A model aircraft's servo moves its pushrod through this arm, which fits on the output shaft and turns ±60° in use. The shaft ends in a 25-tooth spline, 5.86 mm over the tips and 5.2 mm at the roots, 3.8 mm long, with a tapped hole for an M2.5 screw whose head is 5 mm across; the case's roof lies 3.2 mm below the shaft's end. At stall the shaft gives 0.45 N m, and the rod must then pull at least 39 N at its furthest place. Users want a choice of throws and a fine choice of neutral angle, the rod wire needs 1.2 mm holes, and 30,000 arms a year are made.

The pull sets the reach: 0.45 N m / 39 N is 11.5 mm, so the outermost hole is at 11.3 mm, with others at 8.7 and 6.1 mm. There are four arms because 90° is 6.25 spline teeth: each arm in turn shifts the neutral angle by 3.6°.

I mould it in acetal, which gives the splined socket without broaching. The socket is 0.02 mm tight on each flank, so the arm has no play, and a cone at its mouth finds the spline. The hub leaves 0.3 mm to the roof.

Each arm is 1.5 mm thick and tapers toward the tip. With 40 N in the last hole it bends at about 38 MPa beside the hub, against some 65 for acetal, and 1.2 mm rounds between the arms ease the corners. A 0.9 mm floor takes the screw's clamp, and a ring with four gussets surrounds its head.

The model, in CadQuery:

```python
"""Horn, upright on the shaft's axis. The shaft ends at z = 32.2, and the case's roof is at z = 29."""

import math
import cadquery as cq

DRAFT = 0.6
BLEND = 0.15


class Gear:
    """Involute teeth."""

    def __init__(self, module, teeth, shift, topping=0, pressure_angle=25):
        self.module = module
        self.teeth = teeth
        self.shift = shift
        self.topping = topping  # off the tip radius
        self.pressure_angle = pressure_angle

    @property
    def pitch_r(self):
        return self.module * self.teeth / 2

    @property
    def tip_r(self):
        return self.pitch_r + self.module * (1 + self.shift) - self.topping


SPLINE, SPLINE_ROOT_R = Gear(0.22, 25, -0.1, 0.02, pressure_angle=30), 2.6
SPLINE_TOP_Z = 32.2
HORN_SCREW_D = 2.5
HORN_Z, HORN_T, HORN_R, HORN_TIP_W, HORN_ROOT_W = 33.3, 1.5, 13, 3.1, 6.6
HORN_HOLES, HORN_HOLE_D = (6.1, 8.7, 11.3), 1.2
HORN_HUB_D, HORN_HUB_Z, HORN_FLOOR = 7.8, 29.3, 0.9
RING_D, RING_BORE, RING_H = 7, 5.7, 0.9
HORN_GRIP = 0.02  # on each flank of the spline


def level(z):
    return cq.Workplane("XY", origin=(0, 0, z))


def polar(r, degrees):
    return r * math.cos(math.radians(degrees)), r * math.sin(math.radians(degrees))


def drafted_round(d, z0, z1, draft=DRAFT):
    """A boss or core pin of diameter d at z0 that narrows toward z1."""
    height = abs(z1 - z0)
    end_r = d / 2 - height * math.tan(math.radians(draft))
    return cq.Solid.makeCone(d / 2, end_r, height, cq.Vector(0, 0, z0), cq.Vector(0, 0, z1 - z0))


def teeth(gear, z0, z1, root_r, tip_r, backlash):
    """A gear from z0 to z1, with a tooth on +x. The roots are round."""
    pressure = math.radians(gear.pressure_angle)
    base_r = gear.pitch_r * math.cos(pressure)
    thickness = gear.module * (math.pi / 2 + 2 * gear.shift * math.tan(pressure)) - backlash

    def half_angle(r):
        roll = math.acos(min(base_r / r, 1))
        return math.degrees(thickness / (2 * gear.pitch_r) + math.tan(pressure) - pressure - math.tan(roll) + roll)

    foot_r = root_r + gear.module / 4
    radii = [foot_r + (tip_r - foot_r) * k / 5 for k in range(6)]
    step = 360 / gear.teeth
    outline = level(z0).moveTo(*polar(foot_r, -half_angle(foot_r)))
    for middle in (k * step for k in range(gear.teeth)):
        rising = [polar(r, middle - half_angle(r)) for r in radii]
        falling = [polar(r, middle + half_angle(r)) for r in reversed(radii)]
        outline = (
            outline.spline(rising[1:], includeCurrent=True)
            .threePointArc(polar(tip_r, middle), falling[0])
            .spline(falling[1:], includeCurrent=True)
            .threePointArc(polar(root_r, middle + step / 2), polar(foot_r, middle + step - half_angle(foot_r)))
        )
    return outline.wire().extrude(z1 - z0)


def horn_socket():
    room = teeth(
        SPLINE,
        HORN_HUB_Z,
        SPLINE_TOP_Z,
        root_r=SPLINE_ROOT_R + 0.05,
        tip_r=SPLINE.tip_r + 0.02,
        backlash=2 * HORN_GRIP,
    )
    lead_in = cq.Solid.makeCone(SPLINE.tip_r + 0.1, SPLINE_ROOT_R - 0.05, 0.4, cq.Vector(0, 0, HORN_HUB_Z))
    return room.union(cq.Workplane(obj=lead_in))


arm = (
    level(HORN_Z)
    .polyline([(0, -HORN_ROOT_W / 2), (HORN_R, -HORN_TIP_W / 2), (HORN_R, HORN_TIP_W / 2), (0, HORN_ROOT_W / 2)])
    .close()
    .extrude(-HORN_T)
)
horn = arm
for k in range(1, 4):
    horn = horn.union(arm.rotate((0, 0, 0), (0, 0, 1), 90 * k))
horn = horn.edges("|Z").filter(lambda e: math.hypot(e.Center().x, e.Center().y) < HORN_HOLES[0]).fillet(1.2)
horn = horn.edges("|Z").filter(lambda e: math.hypot(e.Center().x, e.Center().y) > HORN_R).fillet(1.5)
horn = horn.faces(">Z").edges().fillet(BLEND)
horn = (
    horn.faces(">Z")
    .workplane(origin=(0, 0, HORN_Z))
    .pushPoints([polar(r, 90 * k) for r in HORN_HOLES for k in range(4)])
    .hole(HORN_HOLE_D)
)
horn = horn.union(cq.Workplane(obj=drafted_round(HORN_HUB_D, HORN_Z - HORN_T, HORN_HUB_Z)))

# ring round the screw head, and its four gussets
horn = horn.union(level(HORN_Z).circle(RING_D / 2).extrude(RING_H))
gusset = (
    cq.Workplane("XZ")
    .polyline([(RING_BORE / 2, HORN_Z), (RING_D / 2 + 0.7, HORN_Z), (RING_BORE / 2, HORN_Z + RING_H)])
    .close()
    .extrude(0.25, both=True)
)
for k in range(4):
    horn = horn.union(gusset.rotate((0, 0, 0), (0, 0, 1), 45 + 90 * k))

horn = horn.cut(level(SPLINE_TOP_Z + HORN_FLOOR).circle(RING_BORE / 2).extrude(2 * RING_H))
horn = horn.cut(level(SPLINE_TOP_Z + HORN_FLOOR).circle(HORN_SCREW_D / 2 + 0.1).extrude(-HORN_FLOOR))
horn = horn.cut(horn_socket())

result = horn
```
